This is the middle third of an underwater robot's top cover; it is bonded between a nose and a tail section. Heights are from the deck's top, x from the centreline, y aft from the front joint. The joints lie at y = 0 and 337, where the neighbours' outer curve is 150 mm high at the centre and 115 mm at x = ±178.

The moving fin drives begin at x = ±200. Foam floats, 103 mm high, fill x = 98 to 174 on both sides, with 25 mm holes down to M5 deck threads at x = ±150, y = 85 and 235. Between them lies the round hull, 129 mm high at the centre and ending near y = 112, with a clamp 137 mm high round it at y = 0 to 20; the foam behind it is 113 mm high. A lifting plate stands just above the cover on legs that pass through it, over x = ±95 and y = 135 to 200, and the cover must lift off past it. The space inside floods, so the cover carries only handling and drag. Two a year.

With water on both sides the cover carries no depth pressure, so a 3 mm skin is enough. At two a year a curved skin with deep screw wells is a job for PA12 powder printing; a mould would never pay. It is filled and painted afterwards.

The section is mostly a roof that carries the neighbours' curve straight through. At the sides it ends about 110 mm above the deck, so it drops over the 103 mm floats without touching them. Each joint has a flange 3 mm thick that reaches 5 mm inside the skin, which gives the adhesive a face instead of a thin edge. The front one passes just under 5 mm over the hull's clamp, so it can't be made much deeper.

Four wells reach down through the floats' 25 mm holes. They are 19 mm inside and 23.4 outside, and their feet stand on the deck, so the screws clamp plastic to metal and don't pull the roof down. The screw holes are 6.6 mm for M5, as a long print shrinks unevenly. A 208 × 76 mm opening clears the lifting plate, and two 22 mm vents pierce the roof.

The model, in build123d:

```python
"""Middle shell. The part's z = 0 is the deck's top, and its y = 0 lies 225 mm aft of the front joint.
The heights among the constants count from the robot's feet, 532.35 mm under the deck's top."""

import math
from collections import namedtuple
from functools import cache
from build123d import *

FRAME_H = 526
PLATE = 6.35
DECK_TOP = FRAME_H + PLATE
SHELL_ROWS = [(0, -548, 450, 682), (28, -545, 448, 681), (56, -538, 442, 677), (80, -525, 433, 671), (99, -503, 423, 664),
              (119, -474, 412, 658), (142, -443, 400, 652), (166, -415, 389, 649), (190, -394, 381, 646), (215, -382, 376, 641),
              (240, -376, 372, 634), (262, -368, 365, 622), (277, -357, 354, 603), (285, -345, 342, 581), (288, -334, 332, 558)]
SHELL_RIM, SHELL_WALL, SHELL_RUN, SHELL_SEAMS = 539, 3, 135, (-225, 112)  # printed in three sections
FIN_BAY_X = 178
FIN_BAY_Y = (-245, 284)
FIN_BAY_TOP = 642
WING_WELLS, SIDE_WELLS = [(244, -335), (210, -342), (244, 335)], [(150, -140), (150, 10), (150, 160), (120, 350)]
RIM_WELLS, VENTS = [(90, -502), (113, -470), (162, -409)], [(50, -290), (50, -190)]
WING_HOLE, WELL_STRETCH = (225, -327), 8
WELL_FLOOR, RIM_WELL_FLOOR = DECK_TOP + 10, DECK_TOP + 25
NOTCH_W, NOTCH_TOP, NOTCH_BACK = 72, 620, 474
LIFT_Y = -60
LIFT_W = 56
Y = Vector(0, 1, 0)
Z = Vector(0, 0, 1)
Bore = namedtuple("Bore", "at along d depth tap tap_depth sink ream blind", defaults=(0, 0, 0, False, False))


def drilled(at, along, d, depth, ream=False, blind=False):
    return Bore(Vector(at), Vector(along), d, depth, ream=ream, blind=blind)


def pilot(h):
    """The drill's diameter: under size where a reamer follows."""
    return h.d if not h.ream else round(h.d - (0.2 if h.d <= 6 else 0.3 if h.d <= 13 else 0.5), 1)


def drill(holes):
    """Takes the holes out of the part that is being built; threads stand at their major diameter."""
    cuts = []
    for h in holes:
        r, mouth = pilot(h) / 2, (h.tap or h.d) / 2
        side = [(h.sink / 2, -1), (h.sink / 2, 0), (mouth, h.sink / 2 - mouth)] if h.sink else [(mouth, -0.01)]
        side += [(mouth, h.tap_depth), (r, h.tap_depth)] * bool(h.blind and h.tap)
        side += [(mouth, h.depth)] * (h.blind and h.ream)
        side += [(r, h.depth), (0, h.depth + 0.6 * r)] if h.blind else [(mouth, h.depth), (0, h.depth)]
        section = Face(Wire.make_polygon([(a, 0, b) for a, b in [(0, side[0][1]), *side]]))
        cuts.append(Plane(h.at, z_dir=h.along) * Solid.revolve(section, 360, Axis.Z))
    add(cuts, mode=Mode.SUBTRACT)


def both(points):
    """Each point and its twin across x = 0."""
    return [(s * p[0], *p[1:]) for s in (-1, 1) for p in points]


def outline(points, radius=0.0):
    face = Face(Wire.make_polygon([(*p, 0) for p in points]))
    face = face if face.normal_at().Z > 0 else Face(Wire.make_polygon([(*p, 0) for p in points[::-1]]))
    return face.fillet_2d(radius, face.vertices()) if radius else face


def window(x0, x1, y0, y1, radius=0.0):
    return outline([(x0, y0), (x1, y0), (x1, y1), (x0, y1)], radius)


def block(x0, x1, y0, y1, z0, z1):
    return Solid.make_box(x1 - x0, y1 - y0, z1 - z0, Plane((x0, y0, z0)))


def rod(d, at, along, length):
    return Solid.make_cylinder(d / 2, length, Plane(at, z_dir=along))


def hump(x, front, rear, base, top, run, fullness):
    """A section at x: it rises from base at the front, over the run, to a level top, and falls the same way at the rear."""
    corner = [(1 - math.cos(a) ** (2 / fullness), math.sin(a) ** (2 / fullness)) for a in map(math.radians, (0, 6, 18, 36, 55, 72, 84))]
    corner += [(1.1, 1), (1.6, 1)]
    points = [(x, front + run * u, base + (top - base) * w) for u, w in corner] + [(x, (front + rear) / 2, top)]
    points += [(x, rear - run * u, base + (top - base) * w) for u, w in corner[::-1]]
    marks = [0, 0.16, 0.37, 0.63, 0.91, 1.2, 1.44, 1.72, 2.2]
    return Wire([Edge.make_spline(points, parameters=[*marks, 3.6, *(7.2 - m for m in marks[::-1])]), Edge.make_line(points[-1], points[0])])


@cache
def shell_body(wall=0.0):
    """The shell's outer body, or the room that a wall of this thickness leaves in it."""
    rim, sections = SHELL_RIM - DECK_TOP, []
    for k, (x, front, rear, top) in enumerate(SHELL_ROWS):
        a, b = SHELL_ROWS[abs(k - 1)], SHELL_ROWS[min(k + 1, len(SHELL_ROWS) - 1)]
        slope = math.atan2(a[3] - b[3], b[0] - a[0]) if k else 0
        inset = [wall * max(1, math.cos(lean) ** -1 - math.tan(lean) * math.sin(slope)) for lean in (math.atan2(abs(b[c] - a[c]), b[0] - a[0] or 1) for c in (1, 2))]
        sections.append((x - wall * math.sin(slope), front + inset[0], rear - inset[1], rim - bool(wall), top - DECK_TOP - wall * math.cos(slope), SHELL_RUN - wall, 2.6))
    loft = Solid.make_loft([hump(*s) for s in [(-s[0], *s[1:]) for s in sections[:0:-1]] + sections])
    bay = block(FIN_BAY_X - wall, 400, FIN_BAY_Y[0] - wall, FIN_BAY_Y[1] + wall, -10, 200)
    return loft.cut(bay, bay.mirror(Plane.YZ))


def shell_well(p, d, z):
    """The two in each front wing are drawn out toward the nose."""
    if p not in both(WING_WELLS[:2]):
        return rod(d, (*p, z), Z, 200)
    return Solid.extrude(Pos(*p, z) * window(-d / 2, d / 2, -d / 2 - WELL_STRETCH, d / 2, d / 2 - 0.5), Z * 200)


@cache
def whole_shell():
    """Hollow, with a well down to the deck at each screw, and a bonding flange each side of the seams.
    In the fin bays its wall and flanges end above the side floats, whose flanks show there."""
    floor, rim_floor = WELL_FLOOR - DECK_TOP, RIM_WELL_FLOOR - DECK_TOP
    wells = [(p, 30, floor) for p in both(WING_WELLS)] + [(p, 19, floor) for p in both(SIDE_WELLS)] + [(p, 10, rim_floor) for p in both(RIM_WELLS)]
    notch = lambda wall: extrude(Plane.XZ.offset(NOTCH_BACK - wall) * Pos(0, NOTCH_TOP - DECK_TOP - 60) * window(-NOTCH_W / 2 - wall, NOTCH_W / 2 + wall, -70, 60 + wall, 30 + wall), 100, dir=-Y)
    niche, niche_wall = notch(0), notch(SHELL_WALL)
    bay = block(FIN_BAY_X - 12, FIN_BAY_X + 1, *FIN_BAY_Y, -10, FIN_BAY_TOP - DECK_TOP)
    with BuildPart() as room:
        add(shell_body(SHELL_WALL))
        add([block(-300, 300, y - 3, y + 3, -10, 200) - shell_body(SHELL_WALL + 5) for y in SHELL_SEAMS], mode=Mode.SUBTRACT)
        add([shell_well(p, d + 4.4, -5) for p, d, z in wells] + [niche_wall], mode=Mode.SUBTRACT)
    with BuildPart() as piece:
        add(shell_body())
        add(room.part, mode=Mode.SUBTRACT)
        add([bay, bay.mirror(Plane.YZ)], mode=Mode.SUBTRACT)
        add([rod(9 if d < 12 else 16, (*p, 0), Z, floor - 1) for p, d, z in wells])
        add([shell_well(*well) for well in wells], mode=Mode.SUBTRACT)
        drill([drilled((*p, z), -Z, 5 if d < 12 else 6.6, z) for p, d, z in wells])  # oversize, as a long print shrinks unevenly
        add([rod(22, (*p, 100), Z, 100) for p in both(VENTS)] + [rod(5, (*p, 60), Z, 100) for p in both([WING_HOLE])], mode=Mode.SUBTRACT)
        add([niche, block(-5, 5, -NOTCH_BACK - 1, 10 - NOTCH_BACK, 0, 22)], mode=Mode.SUBTRACT)
        extrude(Pos(0, LIFT_Y, 60) * window(-104, 104, -LIFT_W / 2 - 10, LIFT_W / 2 + 10, 12), 150, dir=Z, mode=Mode.SUBTRACT)
    return piece.part


def shell_section(y0, y1):
    with BuildPart() as piece:
        add(whole_shell())
        add(block(-300, 300, y0, y1, -10, 200), mode=Mode.INTERSECT)
    return piece.part


result = shell_section(*SHELL_SEAMS)
```
